A small servo needs a type label on one long side, 20,000 a year. That side is nearly flat, about 22.8 mm long and 16.2 mm high from the upper seam to the base, with a joint between two plastic housings 11.2 mm below the upper seam; the servo then slides into a pocket that leaves 0.3 mm of play in all across the labelled side, in warm, damp air.

With only 0.3 mm of play in the pocket, the label has to be thin: 0.1 mm of self-adhesive PET film uses a third of it. PET doesn't soften in damp air as paper does.

The size is 18 x 13 mm. At 18 mm it stays more than 2 mm clear of both ends of the side. At 13 mm it is taller than the upper housing, so when it is stuck on just below the upper seam it bridges the joint, and nobody can take the housings apart without peeling or cutting it.

The corners are rounded to 0.5 mm, because a sharp corner is the first to lift when the servo slides into its pocket. A steel-rule die cuts this plain outline from the roll.

CAD program (FreeCAD, mm):

```python
"""Label."""

import FreeCAD as App
import Part
from FreeCAD import Vector

LABEL_L = 18
LABEL_H = 13
LABEL_T = 0.1
LABEL_R = 0.5

label = Part.makeBox(LABEL_L, LABEL_H, LABEL_T, Vector(-LABEL_L / 2, -LABEL_H / 2, 0))
corners = [
    e for e in label.Edges
    if e.BoundBox.ZLength > LABEL_T / 2
]
label = label.makeFillet(LABEL_R, corners)

result = label
Part.show(result)
```
